- Closes a two-rotor cage from below. A hand may press 5 N under a running rotor without touching it.
- Datum: u outward from the craft's middle, y aft, z up from the guard's underside. When folded, the opposite guard lies 0.2 below z = 0.
- Frame wall, inner face: u 71.5, y -61.3 and 62.1, corner radius 14.6. The root edge is at u 17.4, and forward of y -50.5 at u 19.8.
- The frame's posts end at z 1.8: 26.1/4.6, 62.6/4.6, 66.2/-55.1, 59.8/60.0. Hinge arms do so at 19.2/-45.3 and 19.2/60.2. Screws: 1.2, heads 2.5 x 0.6.
- Frame tongue, at the guard's height: u 18.03 to 18.97, 3.54 wide, at y -0.2.
- The frame's front corner return also comes down beside the guard: u 19.9 to 20.9, forward of y -59.0. A plain post, 1.5 across, bears on the guard at z 1.5, at 44.3/4.6.
- Rotors at u 44.3, y -25 and 34.2, 47.2 across. Hub undersides are at z 3.1; screw heads reach z 2.5 within radius 5.6, and so does the motor's boss, 3.2 across, in the hub's middle. The blades come down to about z 3.5.
- Closing magnet, 3.5 x 2, at 69.1/4.6, pulled downward.
- Rotor wash passes through.
- Yearly need: 300,000.

The guard lies flat inside the frame's wall, 0.1 from it, and an open-and-shut mould makes it. Glass-filled nylon keeps a 1.5 plate stiff with ribs only 1.1 wide.

Under each hub is a ring of 14.0 outside and 11.2 inside, 1.6 below the hub. A hand that bends the ring upward would meet the propeller's screw heads first, so the bore is clear for them above z 0.8 and its upper edge is chamfered by 0.5. Whether 5 N stays clear has to be tested; I estimate contact at about 7 N.

That is for a flat hand. The openings' lower edges are chamfered by 0.35, so a fingertip 14 across would sink 3.15 into an open bore and meet the motor's boss at 2.5, before the ring bends at all. So each bore has a cross of bars 1.1 wide and 0.8 thick, flush with the underside. At 5 N the ring lifts about 1.1 and the bars bend up to 0.3, which brings their tops to 2.2, 0.3 below the boss. I estimate contact at about 6 N.

Between ribs 12.5 apart a fingertip would sink 4.2, into the blades at 3.5. So 24 short ribs divide the openings, and none is over 8.9 wide where a blade passes. There a fingertip sinks up to 1.9, and 5 N lifts it about 1.1 more, to 3.0. The short ribs' lower edges are square, as a chamfer would let it in deeper. The test at 5 N has to be made with a fingertip too, on the crosses and between the ribs.

Bars and short ribs cover about a tenth of each rotor's disc and add 0.7 g. What that takes from the lift has to be measured.

The screw heads sit in seats 0.7 deep, 0.1 below the face, as the opposite guard comes within 0.2. Pads raised to 1.8 leave 1.1 under each head.

The magnet goes in from above onto a 0.7 ledge with a 2.8 eye. The pull toward the other wing presses it onto the ledge, not off its glue.

CAD program (FreeCAD, mm):

```python
"""Left guard."""

import FreeCAD as App
import Part
from FreeCAD import Vector
from math import sin, tan

THIN = 0.9
GAP = 0.1
SPOT_D = 2.9
BOSS_D = 3.2
WING_H, WING_FRONT, WING_REAR, WING_TIP, WING_R = 15.3, -62.2, 63.0, 72.4, 15.5
ROOT_U, GUARD_ROOT_U, CHEEK_U = 17.4, 17.9, 19.8
GUARD_T = 1.5
RIM_W = 2.2
RIB_W = 1.1
RIB_R = 0.35
RIB_END = 0.002  # ribs stop this much short, so that a round end never just touches the far side of the rib it meets
CELL_R = 0.5
ROTOR_U, ROTOR_Y = 44.3, (-25.0, 34.2)
MID_Y = sum(ROTOR_Y) / 2
RING_D, RING_BORE = 14.0, 11.2
BORE_BAR_T = 0.8  # of the cross that keeps a fingertip out of each bore
POST_SCREWS = [(26.1, MID_Y), (62.6, MID_Y)]
CORNER_SCREWS = [(66.2, -55.1), (59.8, 60.0)]
REAR_WEB = [(50.6, 60.8), (64.2, 57.2), (64.2, WING_REAR), (50.6, WING_REAR)]
FRONT_WEB_U = 64.1
GUARD_WEB_Y = -52.6
REAR_ROUNDS = [(63.6, 57.4, 2.0), (64.8, 58.2, 1.7)]
GUARD_ROUNDS = REAR_ROUNDS + [(63.6, -58.2, 2.0)]
CORNER_SEATS = [[(64.7, -52.2), (64.7, -56.4), (67.0, -58.2), (70.0, -55.0), (68.2, -53.7), (68.6, -52.2)],
                [(57.6, 58.4), (58.4, 61.7, 1.6), (61.8, 60.9, 1.6), (61.0, 57.6)]]
BRACKET_U = 19.2
REAR_ARM_SCREWS = [(BRACKET_U, 50.6), (BRACKET_U, 60.2)]
ROOT_SCREWS = [(BRACKET_U, -45.3), REAR_ARM_SCREWS[1]]
GUARD_SCREWS = POST_SCREWS + CORNER_SCREWS + ROOT_SCREWS
GUARD_CLEAR = 1.4
GUARD_SEAT = 0.7
GUARD_PAD = 1.8
POST_D = 2.6
STRUT_PAD = 2.0
CLIP_Y, CLIP_W = -0.2, 3.8
MAGNET_AT, MAGNET_D, MAGNET_H, MAGNET_EYE = (69.1, MID_Y), 3.5, 2.0, 2.8
BOTH_RIBS = [
    [(64.1, -60), (64.1, -17.7, 20), (24.0, 26.7, 22), (24.0, 62)],
    [(51.3, -61), (51.3, -23.0, 7), (26.1, MID_Y), (21.0, 10.2, 9), (19.8, 16)],
    [(38.8, -61), (38.8, -28)],
    [(70.9, -11), (70.2, -3.7, 9), (62.6, MID_Y), (37.6, 31.4, 6), (37.6, 62)],
    [(70.9, 9), (70.3, 14.6, 6), (50.6, 35.2, 5), (50.6, 62)],
    [(54.0, 31.6), (64.2, 40.3, 6), (64.2, 60)],
    [(42.0, -12.8), (52.5, -4.9)],
    [(46.2, 22.1), (35.8, 13.6)],
    [(62.6, MID_Y), (70.8, 12.0)],
    [(26.1, MID_Y), (20.0, -1.0)],
    [(64.1, -26.5), (70.8, -21.2)],
]
GUARD_RIBS = [
    [(27.0, -61), (27.0, -32.6, 3), (24.5, -30.3)],
    [(38.0, -26.8), (21.6, -10.0, 5), (20.2, -5)],
    [(33.6, -22.3), (20.4, -33.8)],
    [(51.3, -39.5), (38.8, -49.7)],
    [(52.5, -4.9), (62.6, MID_Y)],
    [(35.8, 13.6), (26.1, MID_Y)],
    [(37.6, 49.7), (50.6, 61.2)],
    *[[(20.0, y), (24.0, y + 3.4)] for y in (32.0, 32.8)],
    *[[(20.0, y), (24.0, y)] for y in (49.0, 54.2, 59.4, 60.3)],
]
# Short ribs that keep a fingertip from the blades; each ends inside the ribs or the rim beside it
FINGER_RIBS = [
    # Under the front rotor
    [(27.4, -44.0), (38.4, -44.0)],
    [(27.4, -34.0), (38.4, -34.0)],
    [(39.2, -36.0), (50.9, -36.0)],
    [(51.7, -44.0), (63.7, -44.0)],
    [(51.7, -34.0), (63.7, -34.0)],
    [(51.5, -24.0), (63.6, -24.0)],
    [(47.3, -18.1), (59.8, -13.7)],
    [(33.2, -22.3), (20.9, -22.3)],
    [(29.6, -17.6), (38.1, -9.2)],
    [(22.5, -10.4), (31.5, -2.0)],
    [(35.8, -5.4), (45.7, 2.1)],
    [(56.8, -9.0), (70.6, -9.0)],
    # Under the rear rotor
    [(42.6, 6.7), (52.5, 14.8)],
    [(50.4, 18.3), (58.7, 26.1)],
    [(57.0, 11.2), (65.4, 19.1)],
    [(55.8, 30.4), (70.6, 30.4)],
    [(51.0, 44.0), (63.8, 44.0)],
    [(51.0, 54.0), (63.8, 54.0)],
    [(38.0, 46.5), (50.2, 46.5)],
    [(28.7, 22.2), (41.3, 26.8)],
    [(24.6, 32.5), (37.3, 32.5)],
    [(24.4, 42.5), (37.2, 42.5)],
    [(24.4, 52.5), (37.2, 52.5)],
    [(20.4, 17.0), (32.2, 17.0)],
]


def path(points, close=False):
    """Edges through the points; a third number rounds that corner."""
    spots, corners = [Vector(*p[:2]) for p in points], []
    for k, (point, spot) in enumerate(zip(points, spots)):
        if len(point) == 2:
            corners.append((spot, spot, None))
            continue
        radius = point[2]
        back = (spots[k - 1] - spot).normalize()
        on = (spots[(k + 1) % len(spots)] - spot).normalize()
        half = back.getAngle(on) / 2
        leg = radius / tan(half)
        start, end = spot + back * leg, spot + on * leg
        middle = spot + (back + on).normalize() * (radius / sin(half) - radius)
        corners.append((start, end, Part.Arc(start, middle, end).toShape()))
    edges = []
    for k, (start, end, arc) in enumerate(corners):
        if arc:
            edges.append(arc)
        if k + 1 < len(corners) or close:
            following = corners[(k + 1) % len(corners)][0]
            if (following - end).Length > 1e-6:
                edges.append(Part.LineSegment(end, following).toShape())
    return edges


def outline(points):
    """A face inside the points."""
    return Part.Face(Part.Wire(path(points, close=True)))


def panel(xs, ys):
    (x0, x1), (y0, y1) = sorted(xs), sorted(ys)
    return outline([(x0, y0), (x1, y0), (x1, y1), (x0, y1)])


def about(centre, size):
    return centre - size / 2, centre + size / 2


def discs(spots, d):
    return [Part.Face(Part.Wire(Part.makeCircle(d / 2, Vector(*spot, 0)))) for spot in spots]


def stroke(points, width=RIB_W):
    """A rib of even width along the points, with round ends."""
    r, edges = width / 2, []
    for way in (points, points[::-1]):
        spots = [Vector(*p[:2]) for p in way]
        aims = [(b - a).normalize() for a, b in zip(spots, spots[1:])]
        spots[0] = spots[0] + aims[0] * RIB_END
        spots[-1] = spots[-1] - aims[-1] * RIB_END
        sides = [Vector(-aim.y, aim.x, 0) for aim in aims]
        flank = []
        for point, spot, before, after in zip(way, spots, sides[:1] + sides, sides + sides[-1:]):
            at = spot + (before + after) * (r / (1 + before.dot(after)))
            inside = before.cross(after).z > 0
            flank.append((at.x, at.y, *[radius - r if inside else radius + r for radius in point[2:]]))
        edges += path(flank)
        end, aim, side = spots[-1], aims[-1], sides[-1]
        edges.append(Part.Arc(end + side * r, end + aim * r, end - side * r).toShape())
    return Part.Face(Part.Wire(edges))


def rise(faces, start, end):
    """Extrudes faces drawn in XY from height start to end."""
    return [face.translated(Vector(0, 0, start)).extrude(Vector(0, 0, end - start)) for face in faces]


def wing_plan(root, inset=0):
    """The wing's outline, set in along its three outer sides, closed by the points of its root from the rear forward."""
    front, rear, tip, radius = WING_FRONT + inset, WING_REAR - inset, WING_TIP - inset, WING_R - inset
    return outline([(root[-1][0], front), (tip, front, radius), (tip, rear, radius), (root[0][0], rear), *root])


def cells(field, ribs, islands, rounds):
    """The openings that ribs and islands leave in a field, with round corners; rounds are those of a larger radius."""
    openings = field.cut([stroke(rib) for rib in ribs] + islands)
    faces = []
    for opening in openings.Faces:
        if opening.Area <= 2.5:
            continue
        prism = opening.extrude(Vector(0, 0, 1)).removeSplitter()
        for x, y, radius in rounds:
            corner = [e for e in prism.Edges if (e.CenterOfMass - Vector(x, y, 0.5)).Length < 0.1]
            if corner:
                prism = prism.makeFillet(radius, corner)
        floor = min(prism.Faces, key=lambda f: f.CenterOfMass.z)
        faces.append(Part.Face(floor.OuterWire.makeOffset2D(-CELL_R).makeOffset2D(CELL_R)))
    return faces


def corner_webs(front_y):
    """The webs that fill the grid's two outer corners, under the frame's posts."""
    return [panel((FRONT_WEB_U, WING_TIP), (WING_FRONT, front_y)), outline(REAR_WEB)]


def rotor_spots():
    return [(ROTOR_U, y) for y in ROTOR_Y]


def make_left_guard():
    """Lower grid with a ring under each rotor; it lies inside the frame's wall."""
    root = [(ROOT_U, 48.5), (GUARD_ROOT_U, 47.5), (GUARD_ROOT_U, -36.5), (ROOT_U, -37.5), (ROOT_U, -46.5),
            (CHEEK_U, -49.5), (CHEEK_U, WING_FRONT + 3.3), (CHEEK_U + 1.2, WING_FRONT + 3.3)]
    plan = wing_plan(root, THIN + GAP)
    guard = plan.extrude(Vector(0, 0, GUARD_T))
    field = wing_plan([(20.9, 12), (21.6, -1), (21.1, -44), (22.0, -47)], RIM_W)
    islands = (discs(rotor_spots(), RING_D) + discs(POST_SCREWS, BOSS_D + GAP) + discs([(ROTOR_U, MID_Y)], STRUT_PAD)
               + discs([MAGNET_AT], MAGNET_D + 1.9) + corner_webs(GUARD_WEB_Y))
    openings = cells(field, BOTH_RIBS + GUARD_RIBS, islands, GUARD_ROUNDS) + discs(rotor_spots(), RING_BORE)
    guard = guard.cut(rise(openings, 0, GUARD_T)).removeSplitter().Solids[0]

    bottom = min(guard.Faces, key=lambda f: f.CenterOfMass.z)
    rim = bottom.OuterWire
    guard = guard.makeChamfer(RIB_R, [e for wire in bottom.Wires if not wire.isSame(rim) for e in wire.Edges])

    # clears the propeller's screws when a hand presses the ring
    size = 0.5
    guard = guard.cut([Part.makeCone(RING_BORE / 2, RING_BORE / 2 + size, size, Vector(*spot, GUARD_T - size))
                       for spot in rotor_spots()])

    # Against fingertips: short ribs under the blades and a low cross in each bore, with square lower edges
    added = rise([stroke(rib) for rib in FINGER_RIBS], 0, GUARD_T)
    reach = (RING_D + RING_BORE) / 2
    added += rise([panel(about(ROTOR_U, du), about(y, dy)) for y in ROTOR_Y for du, dy in ((reach, RIB_W), (RIB_W, reach))],
                  0, BORE_BAR_T)
    added += rise(discs(POST_SCREWS + ROOT_SCREWS, BOSS_D) + discs(CORNER_SCREWS, POST_D), GUARD_T, GUARD_PAD)
    magnet_boss = rise(discs([MAGNET_AT], MAGNET_D + 1.8), GUARD_T, GUARD_SEAT + MAGNET_H - 0.5)[0]
    added.append(magnet_boss.common(plan.extrude(Vector(0, 0, WING_H))).Solids[0])
    guard = guard.multiFuse(added).removeSplitter()

    guard = guard.cut(rise([panel((ROOT_U, GUARD_ROOT_U + 1.15), about(CLIP_Y, CLIP_W))], 0, GUARD_T))
    seats = discs(POST_SCREWS, BOSS_D + 0.6) + discs(ROOT_SCREWS, SPOT_D - 0.2) + [outline(seat) for seat in CORNER_SEATS]
    guard = guard.cut(rise(seats, 0, GUARD_SEAT))
    guard = guard.cut(rise(discs(GUARD_SCREWS, GUARD_CLEAR) + discs([MAGNET_AT], MAGNET_EYE), 0, GUARD_PAD))
    return guard.cut(rise(discs([MAGNET_AT], MAGNET_D + 2 * GAP), GUARD_SEAT, WING_H))


result = make_left_guard()
Part.show(result)
```
